A robot arm's shoulder turns by a worm and wheel, and this housing carries both, and the upper arm's tube. Datum: shaft axis and the closed back, z towards the cover. The worm lies along x at y −29.6, z 18.
- Shaft bearing 20 x 32 x 7, from z 4.5.
- Wheel 46.5 diameter, 11 wide, centred at z 18.
- Cover at z 36: spigot 47, six M2.5 screws on a 52 circle, the first at 30°.
- Worm, 20.2 over its thread: bearing 10 x 19 x 5 ending at x −14.3; two of 10 x 22 x 6 from x 15.5 to 27.5. Then a motor sleeve of 31.7, with four M2.5 screws on a 27 circle. All but the far bearing must draw out along +x with the wheel in place.
- Arm tube 31.75, from x 30.5, set in sealant, removable; it brings 35 N m.
- Worm thrust 1.7 kN, either way.
- Thin cables pass from the tube to the wheel's room and the shaft's end.
- Rain-tight; 100 a year.

Gear centres must hold under 1.7 kN, so wheel, worm and tube share one piece of 6061, milled from a block in four set-ups. At 100 a year a casting would still need every one of these bores machined.

The drum is 57 mm outside and 47 inside. Its 5 mm wall has the cover's threads in the middle. The worm's bores grow towards the tube: 19, 20.5, 22, then 31.8 mm. That order lets the worm and its thrust bearings come out in one direction, past the wheel.

The tube sits in a collar with a 2 mm wall, slit 1.2 mm wide and closed by one M4 screw through a lug. It takes 25 mm of tube and opens for service. The slit stops 4.7 mm short of the tube's inner end, but in line with it the tube has a notch, 2.8 mm deep, over the head of a sleeve screw. Only 1.9 mm is left between them, so sealant round the tube keeps the rain out; it is renewed whenever the tube has been out. A web ties the collar to the drum, where the arm's bending enters.

Two 4 mm drillings lead cables past the worm's bearings, and a channel in the floor takes those for the shaft under its bearing. A 28 mm relief blunts the edges where the worm's bore breaks into the wheel's room.

CAD program (CadQuery, mm):

```python
"""Shoulder housing."""

from math import cos, radians, sin
import cadquery as cq

WORM_MODULE = 1.5
WORM_D = 17.2
WORM_START = -19
WORM_ROOM = 20.5
THRUST_BEARINGS, THRUST_END, THRUST_NIP, WORM_FLOAT = (15.5, 21.5), 27.5, 0.1, 0.3
SLEEVE_CIRCLE = 27
CABLE_WAY, CABLE_WAY_D = 13.8, 4
HOUSING_WIDTH = 36
COVER_SCREWS = 6
LOBE_R, LOBE_NOSE, WORM_PLANE = 13.5, 21.5, HOUSING_WIDTH / 2
COLLAR_D, COLLAR_START, SLIT, SLIT_ROOT, SLIT_SAW = 35.8, 15, 1.2, 35, 63
LUG_D, LUG_WIDTH, LUG_RISE, LUG_BACK, WEB_WIDTH, WEB_REACH = 10, 20, 19.2, 6, 33.6, 13
JOINT_BEARINGS = (4.5, 30.5)
JOINT_FLOOR = 1.2
JOINT_SEAT = (11.5, 24.5)
MESH_WINDOW, MESH_WINDOW_INSET = 28, 4.5  # a keyseat cutter blunts the edges where the worm's bore breaks into the wheel's
TUBE_D = 31.75

# The sizes of a joint's housing.
radius, collar_end, teeth, cavity, screw_circle = 28.5, 56, 28, 47, 52
centres = (WORM_D + WORM_MODULE * teeth) / 2

COARSE = {2: 0.4, 2.5: 0.45, 3: 0.5, 4: 0.7, 5: 0.8, 6: 1}
CLEARANCE = {2: 2.4, 2.5: 2.9, 3: 3.4, 4: 4.5, 5: 5.5, 6: 6.6}
SLIP = 0.04
N7 = 0.02
M7 = 0.01
X = cq.Vector(1, 0, 0)
Z = cq.Vector(0, 0, 1)


def polar(radius, angle, about=(0, 0)):
    return about[0] + radius * cos(radians(angle)), about[1] + radius * sin(radians(angle))


def circle_of(diameter, count, start=0):
    return [polar(diameter / 2, start + 360 * k / count) for k in range(count)]


def turned(*corners, at=((0, 0, 0),), way=Z):
    """A revolved profile at each place; a corner is (diameter, z) or (diameter, z, chamfer)."""
    plain, points = [cq.Vector(c[0] / 2, c[1]) for c in corners], []
    for k, (corner, p) in enumerate(zip(corners, plain)):
        beside = plain[k - 1], plain[(k + 1) % len(plain)]
        points += [p + (q - p).normalized() * corner[2] for q in beside] if len(corner) > 2 else [p]
    profile = cq.Workplane("XZ").polyline([(p.x, p.y) for p in points]).close()
    solid = profile.revolve(360, (0, 0, 0), (0, 1, 0)).val()
    return cq.Workplane("XY").newObject([solid.moved(cq.Plane(p, (0, 1, 0), way).location) for p in at])


def drill(at, d, depth, way=-Z):
    """Holes from the given mouths."""
    return turned((0, 0), (d, 0), (d, depth), (0, depth), at=at, way=way)


def tap(at, d, depth, way=-Z):
    """Blind tapped holes; the core hole runs two pitches further."""
    core, end = d - COARSE[d], depth + 2 * COARSE[d]
    return turned((0, 0), (d, 0), (d, depth), (core, depth), (core, end), (0, end + 0.3 * core), at=at, way=way)


def worm_bores(body):
    """Along X: seats for the worm's bearings, and the mouth that takes the motor sleeve and the arm tube."""
    far, near, face, mouth = WORM_START - WORM_FLOAT, THRUST_BEARINGS[0], THRUST_END - THRUST_NIP, TUBE_D + SLIP
    bore = turned(
        (0, WORM_START - 1), (15, WORM_START - 1), (15, far), (19 - M7, far), (19 - M7, WORM_START + 5), (WORM_ROOM, WORM_START + 5),
        (WORM_ROOM, near), (22, near), (22, face), (mouth, face), (mouth, collar_end - 0.4), (mouth + 0.8, collar_end), (0, collar_end),
        at=[(0, -centres, WORM_PLANE)], way=X,
    )
    screws = [(face, y - centres, WORM_PLANE + up) for y, up in circle_of(SLEEVE_CIRCLE, 4)]
    return body.cut(bore).cut(tap(screws, 2.5, 5.7, -X))


def make_shoulder_housing():
    """A drum about Z for the worm wheel, closed at z = 0; the worm's lobe lies along X below it, and ends in a slit clamp collar."""
    x, y = collar_end - LUG_BACK, LUG_RISE - centres
    lobe = (
        cq.Workplane("YZ", origin=(-LOBE_NOSE, -centres, WORM_PLANE))
        .moveTo(0, -LOBE_R)
        .threePointArc((-LOBE_R, 0), (0, LOBE_R))
        .lineTo(centres, LOBE_R)
        .lineTo(centres, -LOBE_R)
        .close()
        .extrude(LOBE_NOSE + COLLAR_START + 2)
        .faces("<X").edges("not >Y").fillet(8)
    )
    drum = turned((0, 0), (2 * radius, 0, 1), (2 * radius, HOUSING_WIDTH, 0.3), (0, HOUSING_WIDTH))
    collar = turned(
        (0, COLLAR_START), (COLLAR_D, COLLAR_START, 5), (COLLAR_D, collar_end), (0, collar_end),
        at=[(0, -centres, WORM_PLANE)], way=X,
    )

    web = (
        cq.Sketch()
        .circle(radius)
        .polygon([(0, -radius), (radius + WEB_REACH, -radius), (WEB_REACH, 0), (0, 0), (0, -radius)])
        .clean()
        .vertices(cq.selectors.BoxSelector((0, -radius / 2, -1), (2 * radius, -1, 1)))
        .fillet(3)
    )
    web = cq.Workplane("XY", origin=(0, 0, WORM_PLANE)).placeSketch(web).extrude(WEB_WIDTH / 2, both=True)

    lug, saddle = (WORM_PLANE - LUG_WIDTH / 2, WORM_PLANE + LUG_WIDTH / 2), y - 1
    outline = (
        cq.Sketch()
        .circle(radius)
        .polygon([(0, -centres), (x + LUG_D / 2, -centres), (x + LUG_D / 2, y), (x, saddle), (0, saddle), (0, -centres)])
        .push([(x, y)])
        .circle(LUG_D / 2)
        .reset()
        .clean()
        .vertices(cq.selectors.BoxSelector((0, saddle - 0.01, -1), (x, saddle + 0.01, 1)))
        .fillet(2.5)
    )
    outline = cq.Workplane("XY", origin=(0, 0, lug[0])).placeSketch(outline).extrude(LUG_WIDTH)

    body = drum.union(lobe).union(collar).union(web).union(outline)
    body = body.cut(drill([(x, y, lug[0])], CLEARANCE[4], LUG_WIDTH / 2, Z))
    body = body.cut(drill([(x, y, lug[1])], 4, LUG_WIDTH / 2))
    slit = (
        cq.Workplane("XY", origin=(SLIT_ROOT + SLIT_SAW / 2, y, WORM_PLANE))
        .circle(SLIT_SAW / 2)
        .extrude(SLIT / 2, both=True)
    )
    body = body.cut(slit)

    seat = JOINT_BEARINGS[0]  # 6804
    body = body.cut(turned(
        (0, JOINT_FLOOR), (28, JOINT_FLOOR), (28, seat), (32 - N7, seat), (32 - N7, seat + 7), (cavity, seat + 7),
        (cavity, HOUSING_WIDTH - 0.5), (cavity + 1, HOUSING_WIDTH), (0, HOUSING_WIDTH),
    ))
    channel = (
        cq.Workplane("XY", origin=(0, 0, JOINT_FLOOR))
        .pushPoints([polar(13, -72)])
        .slot2D(2 * (cavity / 2 - 3.5 - 13) + 6.6, 6.6, -72)
        .extrude(12)
    )
    body = worm_bores(body.cut(channel))
    window = (
        cq.Workplane("XY", origin=(0, MESH_WINDOW_INSET - cavity / 2, JOINT_SEAT[0]))
        .circle(MESH_WINDOW / 2)
        .extrude(JOINT_SEAT[1] - JOINT_SEAT[0])
    )
    body = body.cut(window)
    cable_ways = [(THRUST_END, *polar(CABLE_WAY, angle, (-centres, WORM_PLANE))) for angle in (-45, 45)]
    body = body.cut(drill(cable_ways, CABLE_WAY_D, THRUST_END - 5.5, -X))
    cover_screws = [(px, py, HOUSING_WIDTH) for px, py in circle_of(screw_circle, COVER_SCREWS, 30)]
    return body.cut(tap(cover_screws, 2.5, 5.7))


result = make_shoulder_housing()
```
